A clamping bolt stands in a 16 mm table hole. Its collar passes the handwheel's 4 kN to the table and keeps the bolt from spinning. Heights are from the table's top face.

- The hole's mouth, rounded or bevelled by 2 mm, is 20 mm across at the top
- An O-ring, 16.5 x 1.5 mm, must be held against the mouth
- The bolt's neck, 14.5 mm across with two flats at 9.9 mm, slides through and must not turn in the collar
- At its highest the neck ends at 7.9; its 45° shoulder, widening to 16 mm, then reaches up to 0.33, and the flats start at 0.1
- Released, the neck reaches only 1.7 mm into the collar and must stay keyed
- The handwheel, 22.5 mm across, must bear on the collar and never on the neck
- Fingers may steady it; room 25 mm across and 11 high
- Spatter and dust; 2,000 a year

The handwheel must not reach the neck at 7.9 mm, so the collar is 8.3 mm high. It is turned from 42CrMo4 and knurled, milled from below, then hardened.

Metal can only rest outside the 20 mm mouth. A 22.5 mm flange gives a flat rim from 20.8 to 21.7 mm, which is 30 mm² and sees 133 MPa at 4 kN. Inside the rim lies the O-ring's groove. Its 17.4 mm inner wall stretches the ring by 5%, so it stays in place, and its depth of 1.05 mm leaves the 1.5 mm cord standing proud to grip the mouth.

The hole is 10 x 14.8 mm with 2 mm corners that an end mill can cut. It slides on the flats with 0.1 mm of play. A conical mouth, 16.4 mm wide, makes room for the shoulder. It is only 0.6 mm deep, so 1.1 mm of the neck is still keyed when the bolt is released.

CAD program (CadQuery, mm):

```python
"""Collar."""

from math import cos, radians, sin
import cadquery as cq

NECK_D = 14.5
NECK_FLATS = 9.9
KNURL_D, KNURL_TEETH, KNURL_ROW, KNURL_H, KNURL_TIP = 22.5, 60, 0.9, 0.35, 0.1
COLLAR_H = 8.3
FLANGE_H = 5.2
HUB_D, COLLAR_R, FOOT_R = 18, 1, 0.4
KEY_W, KEY_L, KEY_R = NECK_FLATS + 0.1, NECK_D + 0.3, 2
MOUTH_D, MOUTH_H = 16.4, 0.6  # goes down over the body's shoulder
FRICTION_SEAT_D, FRICTION_W, FRICTION_H = 17.4, 1.7, 1.05  # the O-ring's groove, whose inner wall stretches the ring


def diamonds(middle, rows):
    """A drum of knurl pyramids, so many rows to each side of its middle; the turned diameter blunts their tips."""
    def point(i, j):
        r = KNURL_D / 2 + (-KNURL_H if (i + j) % 2 else KNURL_TIP)
        return cq.Vector(r * cos(radians(i * 180 / KNURL_TEETH)), r * sin(radians(i * 180 / KNURL_TEETH)), middle + j * KNURL_ROW)

    flanks = [[point(i, j), point(i + a, j), point(i, j + b)] for j in range(-rows, rows + 1) for i in range(j % 2, 2 * KNURL_TEETH, 2)
              for a in (-1, 1) for b in (-1, 1) if abs(j + b) <= rows]
    ends = [[point(i, j) for i in range(2 * KNURL_TEETH)] for j in (-rows, rows)]
    faces = [cq.Face.makeFromWires(cq.Wire.makePolygon(points, close=True)) for points in flanks + ends]
    return cq.Workplane(obj=cq.Solid.makeSolid(cq.Shell.makeShell(faces)))


knurl = diamonds(FLANGE_H / 2, 3)
flange = (
    cq.Workplane("XY")
    .circle(KNURL_D / 2)
    .extrude(FLANGE_H)
    .edges("<Z")
    .fillet(FOOT_R)
    .edges(">Z")
    .fillet(COLLAR_R)
    .intersect(knurl)
)

mouth = cq.Workplane(obj=cq.Solid.makeCone(MOUTH_D / 2, MOUTH_D / 2 - MOUTH_H, MOUTH_H))
# keyed hole
key = cq.Workplane("XY").rect(KEY_W, KEY_L).extrude(COLLAR_H).edges("|Z").fillet(KEY_R)
# groove for the friction ring
groove = (
    cq.Workplane("XY")
    .circle(FRICTION_SEAT_D / 2 + FRICTION_W)
    .circle(FRICTION_SEAT_D / 2)
    .extrude(FRICTION_H)
)

collar = (
    cq.Workplane("XY")
    .circle(HUB_D / 2)
    .extrude(COLLAR_H)
    .edges(">Z")
    .fillet(COLLAR_R)
    .union(flange)
    .cut(mouth.union(key))
    .cut(groove)
)

result = collar
```
